Your part insulates the lower half of a small 12 V stator from its winding and keeps the stator from turning. Another half comes from above.

Datum: fan axis and the steel stack's lower face, distances counted downward.
- Stack: 4 mm high, bore 8.0, core ring 10.6 mm across. Four teeth, 3 mm wide, end in pole shoes that start at radius 9.6.
- It goes over a 7.9 mm tube.
- Each tooth gets 240 turns of 0.11 mm wire, building up 1.5 mm thick.
- A circuit board lies from 2.2 to 3.0 mm, and the motor's base plate from 4.0 to 5.0 mm. Both have a 1.2 mm hole at radius 9.45, in line with one tooth. Nothing may come through the plate.

If the fan jams, the winding may reach about 90 °C. 400,000 a year.

Live wire that may run hot calls for a flame-retarded plastic that moulds thin, so this is PA6 V0 from a two-plate mould.

A 0.6 mm plate covers the steel's end, and a skirt of the same thickness lines the slots with 0.05 mm of play. The skirt is 1.95 mm long. Two such halves fill 3.9 of the 4 mm stack, so both seat on the steel before they can meet.

An inner ring and four cheeks, each 8 mm wide and 1 mm thick, keep the coils between radius 5.95 and 8.95. They stand 2.2 mm high, which leaves 1.6 mm for the 1.5 mm of wire and spaces the board.

A 1 mm peg on one cheek goes on for 2.6 mm through board and base plate. It stops the stator from turning and fixes the board's angle to the poles. It ends at 4.8 mm, short of the plate's far side.

The model, in CadQuery:

```python
"""Lower insulator."""

import cadquery as cq

BOARD_T = 0.8
BOARD_Z = 2
YOKE_D = 10.6
TOOTH_W = 3
LAM_CORNER = 0.3
SHOE_IN, SHOE_OUT = 9.6, 10.95
BOBBIN_T, BOBBIN_PLAY, BOBBIN_BORE, BOBBIN_H, LINER_H, CHEEK_T, CHEEK_W = 0.6, 0.05, 8.1, 2.2, 1.95, 1, 8
LINING = BOBBIN_T + BOBBIN_PLAY
BOBBIN_W, COIL_IN, COIL_OUT = TOOTH_W + 2 * LINING, YOKE_D / 2 + LINING, SHOE_IN - LINING
PEG_D = 1
CHEEK_AT = COIL_OUT + CHEEK_T / 2


def cross(length, width, height):
    bar = cq.Workplane("XY").rect(length, width).extrude(height)
    return bar.union(cq.Workplane("XY").rect(width, length).extrude(height))


def make_walls(height):
    cheeks = (
        cq.Workplane("XY")
        .circle(COIL_OUT + CHEEK_T)
        .circle(COIL_OUT)
        .extrude(height)
        .intersect(cross(2 * SHOE_OUT, CHEEK_W, height))
    )
    return cheeks.union(cq.Workplane("XY").circle(COIL_IN).extrude(height))


def make_plate(height):
    return make_walls(height).union(cross(2 * CHEEK_AT, BOBBIN_W, height))


def make_slots(height):
    """The room between the teeth, less the play."""
    return (
        cq.Workplane("XY")
        .circle(SHOE_IN - BOBBIN_PLAY)
        .circle(YOKE_D / 2 + BOBBIN_PLAY)
        .extrude(height)
        .cut(cross(2 * SHOE_OUT, TOOTH_W + 2 * BOBBIN_PLAY, height))
        .edges("|Z")
        .fillet(LAM_CORNER - BOBBIN_PLAY)
    )


def make_upper_insulator():
    """Half a bobbin: its skirt lines the slots and keys the laminations; a ring and four cheeks hold the coils' ends."""
    skirt = make_plate(-LINER_H).intersect(make_slots(-LINER_H))
    return (
        make_plate(BOBBIN_T)
        .union(make_walls(BOBBIN_H))
        .union(skirt)
        .cut(cq.Workplane("XY").circle(BOBBIN_BORE / 2).extrude(BOBBIN_H))
    )


peg = (
    cq.Workplane("XY", origin=(0, CHEEK_AT, BOBBIN_H))
    .circle(PEG_D / 2)
    .extrude(BOARD_T + BOARD_Z - 0.2)
)

result = make_upper_insulator().union(peg)
```
